Laboratory users fit their own mix of flask clamps and racks to a lift-off tray, which rides on a shaker's table at up to 500 rpm.

Datum: table's middle and top face.

- Four fixed pins at (±145, ±145) locate the tray without play. Each tapers from 18 mm at z = 4.3 to 13 mm at z = 14.3, then runs straight to z = 22.
- The table is 330 x 330 mm; the tray must not overhang it. Four M5 screw heads stand 2.75 mm above its top face, at (±110, ±110).
- Accessories use M4 screws and may go almost anywhere. Their ends reach 8.5 mm below the sheet they are fixed to.
- Load: 8 kg, spread; 78 N down and 110 N sideways.
- It lifts off by hand without tools.
- Washed, wiped with ethanol and steamed at 121 °C.
- 1,000 trays a year.

Steam and ethanol point to stainless steel. The sheet is 1.5 mm thick, folded down 12 mm on all sides for stiffness and a safe edge to lift by.

The M4 holes are 4.5 mm on a 12 mm grid, 27 by 27. Nine are left out at each corner round the pins, which leaves 693. So many equal holes suit a turret punch, and the 7.5 mm webs are five thicknesses wide. As a flat plate on its corners, the sheet sees about 31 MPa under 78 N, or 50 MPa across the webs, far below yield.

The pin holes are 13.4 mm. They seat on the tapers 13.5 mm above the table, with no sideways play. Screw ends then clear the table by 5 mm and its screw heads by 2.25 mm, and the folded sides clear the table by 3 mm. The outer holes stay 3.7 mm from where the bends begin.

CAD program (CadQuery, mm):

```python
"""Tray; z = 0 is its top face, 15 mm above the table's."""

import cadquery as cq

MIN = (True, True, False)
CLEAR = {3: 3.4, 4: 4.5, 5: 5.5, 6: 6.6}  # screw holes, ISO 273 medium
SEAM = 0.2  # gap between two flanges at a folded corner


def corners(x, y):
    return [(-x, -y), (x, -y), (x, y), (-x, y)]


TABLE_W = 330
TRAY_H = 12
TRAY_T = 1.5
GRID = 12
GRID_N = 27
GRID_CORNER = 3
PINS = corners(145, 145)
PIN_HOLE = 13.4


def channel(width, height, length, t):
    """A U along y that stands on z = 0."""
    outer = cq.Workplane("XY").box(width, length, height, centered=MIN).edges("|Y and <Z").fillet(2 * t)
    inner = cq.Workplane("XY").box(width - 2 * t, length, height, centered=MIN).edges("|Y and <Z").fillet(t)
    return outer.cut(inner.translate((0, 0, t)))


def folded_box(width, depth, height, t):
    """A sheet with four flanges over square reliefs; front and rear cover the ends of the sides."""
    folds = []
    for across, along, wall, turn in ((width, depth, depth - 2 * (t + SEAM), 0), (depth, width, width, 90)):
        x = (across - t) / 2
        walls = (
            cq.Workplane("XY", origin=(0, 0, 2 * t))
            .pushPoints([(-x, 0), (x, 0)])
            .box(t, wall, height - 2 * t, centered=MIN)
        )
        fold = channel(across, height, along - 4 * t, t).union(walls)
        folds.append(fold.rotate((0, 0, 0), (0, 0, 1), turn))
    return folds[0].union(folds[1])


rows = range(-(GRID_N // 2), GRID_N // 2 + 1)
holes = [(i * GRID, j * GRID) for i in rows for j in rows if min(abs(i), abs(j)) <= GRID_N // 2 - GRID_CORNER]

result = (
    folded_box(TABLE_W, TABLE_W, TRAY_H, TRAY_T)
    .rotate((0, 0, 0), (1, 0, 0), 180)
    .copyWorkplane(cq.Workplane("XY"))
    .pushPoints(PINS)
    .hole(PIN_HOLE)
    .pushPoints(holes)
    .hole(CLEAR[4], 2 * TRAY_T)
)
```
